- Carries the controller inside a small robot. Other controllers, with other hole patterns, may follow.
- Datum: x from the centreline, y from the body's front.
- It lies on the floor plate, which has M2 holes at (±16, 46) and, shared with the castor, at (±10, 79).
- Controller: two M3 hex spacers, 5.5 mm across flats, standing on this part at (0, 42) and (-3, 70), each screwed from below, where the floor plate has holes for the heads.
- Cable ties pass through floor slots, 6 mm along y and 3 mm wide, at (±14, 56).
- Room: the motors end at y 37.9, the rear wall starts at y 87, and an upright guide stands at x 20.5.
- Height: the castor's M2 x 12 screws rise 6.5 mm above the floor plate, for this part and 1.6 mm nuts.
- Plugs are pushed onto the controller by hand.
- Dry rooms; 300 a year; no tooling.

The controller's hole pattern belongs on a part that is cheap to replace. This one is a flat laser cut in MDF, so another controller takes another such plate, and new head holes drilled in the floor.

It is 3 mm thick. The castor's screws then have 3.5 mm left for their 1.6 mm nuts, so these engage fully.

The outline, 40 x 48 mm with 3 mm corners, fills the room between the neighbours. It runs from y 38.5 to 86.5, which leaves 0.6 mm to the motors and 0.5 mm to the rear wall. At x 20 it is 0.5 mm from the guide.

Four 2.2 mm holes fix it: two of its own in front and the castor's two behind, so the rear needs no extra screws. The hex spacers stand on 3.2 mm holes, with wood all round to carry the push of a plug. The tie slots repeat those in the floor.

The part in CadQuery (millimetres):

```python
"""Board plate. Carries the controller; another controller takes another such plate."""

import cadquery as cq

SHEET = 3
M2_HOLE, M3_HOLE = 2.2, 3.2
FLOOR_TIE_X, FLOOR_TIE_Y, FLOOR_TIE_LONG = 14, 56, 6
CASTOR_Y = 79
CASTOR_PITCH = 20
CASTOR_SCREWS = ((CASTOR_PITCH / 2, CASTOR_Y), (-CASTOR_PITCH / 2, CASTOR_Y))
BOARD_Y = 56
BOARD_HOLES = ((0, -14), (-3, 14))
MOUNT_WIDE, MOUNT_LONG, MOUNT_Y, MOUNT_R = 40, 48, 62.5, 3
MOUNT_SCREWS = ((16, 46), (-16, 46))  # its front; the castor's screws hold its rear

plate = (
    cq.Workplane("XY", origin=(0, MOUNT_Y, 0))
    .box(MOUNT_WIDE, MOUNT_LONG, SHEET, centered=(True, True, False))
    .edges("|Z")
    .fillet(MOUNT_R)
    .copyWorkplane(cq.Workplane("XY", origin=(0, 0, SHEET)))
    .pushPoints([(x, BOARD_Y + y) for x, y in BOARD_HOLES])
    .hole(M3_HOLE)
    .pushPoints([*MOUNT_SCREWS, *CASTOR_SCREWS])
    .hole(M2_HOLE)
    .pushPoints([(-FLOOR_TIE_X, FLOOR_TIE_Y), (FLOOR_TIE_X, FLOOR_TIE_Y)])
    .slot2D(FLOOR_TIE_LONG, SHEET, 90)
    .cutBlind(-SHEET)
)

result = plate
```
